In a servo motor's stator, every slot holds the sides of two coils with a free lane between them, left by the winding needle. Something must close the slot after winding and keep the two coils apart.

Sizes are from the shaft axis, in one slot:
- The teeth stand 20° to either side of the slot's middle. The mouth between their tips is 4.5 wide.
- A liner covers the steel. Its lips lie across the tips, with outer faces 19.35 out along each tooth, and end 1.0 from the slot's middle.
- The lined floor is 27.65 out.
- The lane is 2.0 wide. The wire begins 19.9 out along each tooth.
- The liner is 44.15 long, and all of it needs covering.

Creepage from wire to steel past the closed mouth is at least 3 mm. The winding reaches about 130 °C and is soaked in resin. The piece goes in endwise, by hand. Nine slots a motor make 27,000 pieces a year.

One constant section, 27,000 times a year, is a job for an extruded profile sawn to 44.15. PPSU keeps its stiffness at 130 °C and insulates.

The section is a T. Its two wings are 0.5 thick and slope with the tooth tips, so they lie flat on the liner's lips. That fills the room up to the wire, less 0.05 of play. Together they are about 6.6 wide against a mouth of 4.5. A leakage path must go in under the wing, round the lip's end and back to the tooth, which is more than 3 mm.

The stem is 0.8 thick in the 2.0 lane. That leaves 0.6 on each side for uneven wire, so the wedge still slides in by hand. It reaches 27.55 out, 0.1 short of the lined floor, and so parts the coils over their full depth. All corners are rounded 0.2, to spare the enamel and the liner.

The part in CadQuery (millimetres):

```python
"""Slot wedge. Its wings lap the liner's lips and shut the slot's mouth; its stem stands between the two coils."""

import math
import cadquery as cq

SHEET, SHEETS = 0.35, 109
STACK = SHEET * SHEETS
TEETH = 9
TOOTH_TIP = 19.1
SLOT_FLOOR = 27.9
LINER_T, LAY = 0.25, 0.05  # the liner, and the play between it and the wire
WING_T, STEM_T, WEDGE_R = 0.5, 0.8, 0.2
WING_START = 3.7  # from the tooth's middle to the edge of the wedge's wing: 3 of creepage from wire to steel
INSULATOR_T = 3


def tan(angle):
    return math.tan(math.radians(angle))


HALF_SLOT = 180 / TEETH


def off_tooth(radius, off):
    """How far from a tooth's middle a place lies that is at radius along the tooth and off from the slot's middle."""
    return radius * tan(HALF_SLOT) - off / math.cos(math.radians(HALF_SLOT))


def in_slot(radius, across, side=1):
    """A place on the tooth at that side of the slot about the x axis."""
    a = math.radians(side * HALF_SLOT)
    y = -side * across
    return (radius * math.cos(a) - y * math.sin(a), radius * math.sin(a) + y * math.cos(a))


LINER_L = STACK + 2 * INSULATOR_T
LINER_LIP = TOOTH_TIP + LINER_T  # the lips' upper face, along the tooth
WING = LINER_LIP + WING_T  # the upper face of the wedge's wings

tip = SLOT_FLOOR - LINER_T - 2 * LAY
half = [in_slot(LINER_LIP, WING_START), in_slot(WING, WING_START), in_slot(WING, off_tooth(WING, STEM_T / 2)), (tip, STEM_T / 2)]
points = [(x, -y) for x, y in half] + half[::-1] + [in_slot(LINER_LIP, off_tooth(LINER_LIP, 0))]
profile = cq.Sketch().polygon(points + points[:1]).vertices().fillet(WEDGE_R)
wedge = cq.Workplane("XY").placeSketch(profile).extrude(LINER_L)

result = wedge
```
